Rear belly skin of a free-flooding, fish-shaped underwater vehicle. Millimetres; x aft from the bill's tip, z up from the hull axis.

- Covers x 734 to 1,130, below z 68. Half width and keel depth: 140/165 at x 820, 127/152 at 1,020, 113/143 at 1,100.
- Frame bars (undersides z −120.3, y ±28.7) take M5 screws at x 845 and 1,080.
- The upper skin's five M6 screws a side start at x 792, 66 apart, 7 inside the skin.
- Half of each 120 wing disc seats at y ±141, round x 734, z −34: three M5 on radius 50, at 0 and ±60° from aft. A 58 boss passes through.
- Ballast plates, 80 by 76, hang at x 900.
- A 201 cabin and 229-wide frames (9.5 thick, x 816 and 974) lift out upwards.
- A sling at x 1,080 brings 300 N.
- Sea water and sun. 20 a year.

Twenty a year doesn't justify a mould, and this skin needs thick and thin places side by side. I print it in ASA, which stands sunlight, upright on its front rim, and paint it.

The wall is 3.5 mm, with a 9 mm deep rim at each end. Along the split runs a 19 mm land with slots for M6 nuts, open to the outside so that nuts go in after the cabin. The land is cut back to leave 204.8 mm for the cabin, with notches for the two frames.

Raised flat seats carry the wing discs, with M5 nut slots that open just beyond the disc's edge. At the belly, 18 mm bosses stand on the frame bars, with 6 mm under each screw head. The sling's 300 N over two bosses, counterbored to 10 mm, is 0.85 MPa, and it goes straight into the frame.

The ballast opening is 83 by 79 mm. With two 12 mm holes it also drains the hull.

The part in CadQuery (millimetres):

```python
"""Lower fairing aft."""

import math
import cadquery as cq

INCH = 25.4
HULL_ROWS = [(250, 29, -56, 2, -27, 2, 2), (275, 37, -64, 19, -25, 2, 2), (295, 48, -74, 50, -20, 2, 2), (312, 60, -85, 88, -14, 2, 2),
             (330, 73, -98, 117, -8, 2, 2.1), (360, 93, -117, 149, -2, 2, 2.25), (400, 110, -130, 167, 0, 2.05, 2.4), (450, 119, -141, 179, 0, 2, 2.35),
             (520, 127, -151, 190, 0, 2, 2.3), (620, 135, -160, 199, 0, 2, 2.3), (720, 139, -165, 202, 0, 2, 2.3), (820, 140, -165, 200, 0, 2, 2.3),
             (920, 137, -161, 190, 0, 2, 2.3), (1020, 127, -152, 171, 0, 1.95, 2.25), (1100, 113, -143, 153, 0, 1.9, 2.2), (1175, 96, -134, 137, 0, 1.8, 2.15)]
WING_X, WING_Z = 734, -34
WALL, RIM, RIM_WIDTH, SEAM = 3.5, 9, 4, 0.1
NOSE_END = 400
STERN_START = 1130
STERN_END = 1175
BELLY_JOINT = WING_X
SPLIT_Z, LAND_Z, LAND_TOP, NUT_Z, SEAT_Z = 68, 49, 112, 55, 76  # the fairing's split, and the thick land with its screws
FLANK_X = [462 + 66 * k for k in range(10)]
BELLY_SCREWS = [480, 680, 845, 1080]  # their bosses bear on the cradle; two slings under the first and the last lift it, and the wings are no handholds
DRAINS = [450, 620, 1000, 1105]
HATCH = (470, 1047, 204.8)  # front, rear and width of the opening that the cabins are lifted through
DISC_D = 120
DISC_Y = 141
DISC_PCD = 100
RAIL, RAIL_Y = INCH / 2, 28.7
BEAM_HEIGHT = 1.125 * INCH
CASE_NOSE = 45  # from a drive's axis to its mounting face
RAIL_Z = CASE_NOSE - WING_Z + BEAM_HEIGHT  # inner faces of the rails
RAIL_OUT = RAIL_Z + RAIL
RING_X = [545, 640, 816, 974]
RING_T = 9.53
WEIGHTS = {532: 5, 900: 5}
WEIGHT = (80, 76, 4.76)
BOSS_D = 58
AFT = (1, 0, 0)
SIDES = (-1, 1)


def between(rows, x):
    """The row at x, on smooth curves through the rows that never overshoot them."""
    k = max(0, min(len(rows) - 2, sum(r[0] <= x for r in rows) - 1))
    rates = [[(v - u) / (b[0] - a[0]) for u, v in zip(a, b)] for a, b in zip(rows, rows[1:])]
    slopes = [rates[0], *([2 * p * q / (p + q) if p * q > 0 else 0 for p, q in zip(a, b)] for a, b in zip(rates, rates[1:])), rates[-1]]
    h = rows[k + 1][0] - rows[k][0]
    t = (x - rows[k][0]) / h
    return [(1 + 2 * t) * (1 - t) ** 2 * a + t * (1 - t) ** 2 * h * p + t * t * (3 - 2 * t) * b + t * t * (t - 1) * h * q
            for a, b, p, q in zip(rows[k], rows[k + 1], slopes[k], slopes[k + 1])]


def inset(rows, x, wall=0):
    """The row at x of the surface that lies a wall's thickness inside."""
    row, ahead, behind = (between(rows, x + d) for d in (0, -4, 4))
    for i, way in ((1, -1), (2, 1), (3, -1)):
        row[i] += way * wall * math.hypot(1, (behind[i] - ahead[i]) / 8)
    return row


def flank(rows, x, z, wall=0):
    """Half width at a station and height."""
    _, half, keel, back, mid, above, below = inset(rows, x, wall)
    reach, n = (back - mid, above) if z > mid else (mid - keel, below)
    return half * max(0, 1 - (abs(z - mid) / reach) ** n) ** (1 / n)


def rib(x, half, keel, back, mid, above, below):
    """One egg-shaped section."""
    points = []
    for k in range(24):
        s, c = math.sin(k * math.pi / 12), -math.cos(k * math.pi / 12)
        reach, n = (back - mid, above) if c > 0 else (mid - keel, below)
        r = (abs(s) ** n + abs(c) ** n) ** (-1 / n)
        points.append(cq.Vector(x, half * r * s, mid + reach * r * c))
    return cq.Wire.assembleEdges([cq.Edge.makeSpline(points, periodic=True, parameters=list(range(25)))])


def stations(rows, start, end, step):
    """Stations at even distances along the back."""
    fine = [start + (end - start) * k / 400 for k in range(401)]
    run = [0]
    for a, b in zip(fine, fine[1:]):
        run.append(run[-1] + math.hypot(b - a, (between(rows, b)[3] - between(rows, a)[3]) / 2))
    count = max(3, round(run[-1] / step))
    return [fine[min(range(401), key=lambda i: abs(run[i] - run[-1] * k / count))] for k in range(count + 1)]


def hull(start, end, wall=0):
    return cq.Solid.makeLoft([rib(*inset(HULL_ROWS, x, wall)) for x in stations(HULL_ROWS, start, end, 40)])


def block(x, y, z):
    return cq.Workplane("XY", origin=(min(x), min(y), min(z))).box(*(abs(b - a) for a, b in (x, y, z)), centered=False)


def both(size):
    return -size / 2, size / 2


def flank_screws():
    return [(x, side * (round(flank(HULL_ROWS, x, SEAT_Z)) - 7)) for x in FLANK_X for side in SIDES]


def lands():
    """The thick strips along the split."""
    xs = [FLANK_X[0] - 14, *FLANK_X[1:-1], FLANK_X[-1] + 14]
    strips = []
    for side in SIDES:
        inner = [(x, side * (flank(HULL_ROWS, x, SEAT_Z) - 15.5)) for x in xs]
        strips.append(
            cq.Workplane("XY", origin=(0, 0, LAND_Z))
            .spline(inner)
            .lineTo(xs[-1], side * 170)
            .lineTo(xs[0], side * 170)
            .close()
            .extrude(LAND_TOP - LAND_Z)
        )
    return strips


def fairing(start, end, heights, bosses):
    """One length of the hull's shell, with a rim inside each end."""
    room = cq.Workplane(obj=hull(NOSE_END - 5, STERN_END + 5, WALL)).intersect(
        block((start + RIM_WIDTH, end - RIM_WIDTH), both(400), (heights[0] - 2, heights[1] + 2))
    )
    opening = cq.Workplane(obj=hull(NOSE_END - 8, STERN_END + 8, RIM)).intersect(
        block((start - 2, end + 2), both(400), (heights[0] - 3, heights[1] + 3))
    )
    room = room.union(opening)
    for boss in bosses:
        room = room.cut(boss)
    return (
        cq.Workplane(obj=hull(NOSE_END - 2, STERN_END + 2))
        .intersect(block((start + SEAM / 2, end - SEAM / 2), both(400), heights))
        .cut(room)
    )


def wing_plane(side, y):
    return cq.Plane(origin=(WING_X, side * y, WING_Z), xDir=AFT, normal=(0, side, 0))


start = BELLY_JOINT
end = STERN_START

feet = [(x, side * RAIL_Y) for x in BELLY_SCREWS if start < x < end for side in SIDES]
bosses = [cq.Workplane("XY", origin=(0, 0, -RAIL_OUT)).pushPoints(feet).circle(9).extrude(-60)]
bosses += [cq.Workplane(wing_plane(side, DISC_Y - 19)).circle(DISC_D / 2 + 16).extrude(30) for side in SIDES]
hatch = block(HATCH[:2], both(HATCH[2]), (0, 200))
for x in RING_X:
    hatch = hatch.union(block((x - RING_T / 2 - 1.5, x + RING_T / 2 + 1.5), both(320), (0, 200)))
bosses += [land.cut(hatch) for land in lands()]

shell = fairing(start, end, (-200, SPLIT_Z), bosses)

# flat seats for the root discs
core = hull(NOSE_END - 5, STERN_END + 5, WALL / 2)
for side in SIDES:
    cone = cq.Solid.makeCone(DISC_D / 2 + 23, DISC_D / 2 + 1, 36)
    pad = (
        cq.Workplane(obj=cone.moved(cq.Location(wing_plane(side, DISC_Y - 36).rotated((0, 0, side * 15)))))
        .cut(core)
        .intersect(block((start + SEAM / 2, end - SEAM / 2), both(400), both(400)))
    )
    shell = shell.union(pad)

row = [(x, y) for x, y in flank_screws() if start < x < end]
shell = shell.cut(cq.Workplane("XY", origin=(0, 0, SPLIT_Z)).pushPoints(row).circle(6.6 / 2).extrude(LAND_Z - SPLIT_Z))
for x, y in row:  # slots for ISO 4032 M6 nuts
    shell = shell.cut(block((x - 5.2, x + 5.2), (y - math.copysign(6, y), y * 1.3), (NUT_Z - 0.4, NUT_Z + 5.2)))

# counterbored screw holes in the feet
shell = shell.cut(cq.Workplane("XY", origin=(0, 0, -RAIL_OUT - 6)).pushPoints(feet).circle(10 / 2).extrude(-50))
shell = shell.cut(cq.Workplane("XY", origin=(0, 0, -RAIL_OUT - 6)).pushPoints(feet).circle(5.5 / 2).extrude(6))

drains = [(x, 0) for x in DRAINS if start < x < end]
shell = shell.cut(cq.Workplane("XY", origin=(0, 0, -180)).pushPoints(drains).circle(12 / 2).extrude(55))

# the trim weights' well, which also drains the hull
well = (
    cq.Workplane("XY", origin=(0, 0, -RAIL_OUT))
    .pushPoints([(x, 0) for x in WEIGHTS if start < x < end])
    .rect(WEIGHT[0] + 3, WEIGHT[1] + 3)
    .extrude(-60)
    .edges("|Z")
    .fillet(9.5)
)
shell = shell.cut(well)

for side in SIDES:
    shell = shell.cut(cq.Workplane(wing_plane(side, DISC_Y + 1)).circle(BOSS_D / 2 + 1).extrude(-30))
    shell = shell.cut(cq.Workplane(wing_plane(side, DISC_Y + 1)).polarArray(DISC_PCD / 2, 0, 360, 6).circle(5.5 / 2).extrude(-17))
    # slots for ISO 4032 M5 nuts
    shell = shell.cut(cq.Workplane(wing_plane(side, DISC_Y - 11)).polarArray(DISC_D / 2 - 1.5, 0, 360, 6).rect(27, 8.4).extrude(5))
    shell = shell.cut(cq.Workplane(wing_plane(side, DISC_Y - 11)).polarArray(DISC_D / 2 + 7, 0, 360, 6).rect(10, 8.4).extrude(13))

result = shell
```
